A robot's column turns on a fixed base, and its cables rise through the middle of the joint. This part keeps them apart from the gear oil around them.

Heights are from the base's machined face.

- Base: bore of 125 mm, 32 mm deep, ending on a shoulder round a 118 mm hole. The part stands still in it and must not leak.
- Around it, from 20 mm up, turns a hollow drive shaft of 135 mm bore.
- Column: a rotary seal for a 125 mm shaft, from 184 to 196 mm up. It is pushed over the part's top end, then turns 185° each way at 105°/s.
- Cables: eight, in a bundle 62 mm across, which twists and must not chafe. Their clamp begins 223 mm up.
- Edge guard: a rubber ring, pushed onto the part's top end after the seal. It grips a 5 mm wall 8 mm deep and stands 4 mm over it.
- Gear oil outside, press-shop air inside.
- 200 a year.

The tube has to seal at both ends and leave the cables as much room as it can. It is turned from mild steel tube, as it carries almost no load.

The outside is 125 mm to suit the seal, which rubs at only 0.11 m/s (1.83 rad/s × 62.5 mm). Turning leaves a fine spiral that can pump oil past the lip, so the top 30 mm are also plunge-ground, to Ra 0.2 to 0.8 µm, and left unpainted. A 5 mm wall leaves a 115 mm bore, nearly twice the bundle's width. The gap to the drive shaft is 5 mm all round.

The lowest 31 mm are 0.08 mm larger than the base's bore, so the press fit holds the tube and closes the oil room without screws. A collar 133 mm across and 6 mm thick lands on the base's face and shows that the tube is home. A tube that reached down to the bore's shoulder would meet it at the same moment. With the usual ±0.3 mm on each of the two depths, it could strike up to 0.6 mm early and hold the collar off, so the tube's end stops 1 mm short.

The tube is 241 mm long and ends 210 mm above the face, 14 mm past the seal and 13 mm short of the clamp. Its top has a 1.5 mm chamfer at 45°, which takes 3 mm off the diameter. A seal of this size wants 5.5 mm at 15 to 30°, or the edge can cut its lip, so the seal must go on over a thin tapered fitting sleeve. The edge guard then covers the top edge, 6 mm clear of the seal and 9 mm of the clamp, and keeps the cables off the steel.

The model, in CadQuery:

```python
"""Cable tube, upright; z = 0 is the shoulder in the base's bore, 32 mm below the base's machined face."""

import cadquery as cq

TIGHT = 0.04
TUBE_D, TUBE_BORE, TUBE_FROM, TUBE_TO = 125, 115, 183, 425  # outside, bore, and the heights of the base's shoulder and of the tube's top end above the base's foot
END_GAP = 1  # between that shoulder and the tube's lower end, so that the collar lands first
A1_OUTPUT_Z = 215  # the base's machined face, above its foot

TUBE_SEAT = A1_OUTPUT_Z - TUBE_FROM
# The top 30 mm are plunge-ground for the seal, and left unpainted.
CABLE_TUBE = [
    (TUBE_BORE / 2, END_GAP),
    (TUBE_D / 2 + TIGHT, END_GAP),
    (TUBE_D / 2 + TIGHT, TUBE_SEAT),
    (TUBE_D / 2 + 4, TUBE_SEAT),
    (TUBE_D / 2 + 4, TUBE_SEAT + 6),
    (TUBE_D / 2, TUBE_SEAT + 6),
    (TUBE_D / 2, TUBE_TO - TUBE_FROM),
    (TUBE_BORE / 2, TUBE_TO - TUBE_FROM),
]

result = (
    cq.Workplane("XZ")
    .polyline(CABLE_TUBE)
    .close()
    .revolve(360, (0, 0, 0), (0, 1, 0))
    .faces("<Z")
    .edges("%CIRCLE")
    .chamfer(1)
    .faces(">Z")
    .edges("%CIRCLE")
    .chamfer(1.5)
    # the collar's upper rim
    .edges("%CIRCLE")
    .edges(cq.selectors.RadiusNthSelector(-1))
    .edges(">Z")
    .chamfer(1)
)
```
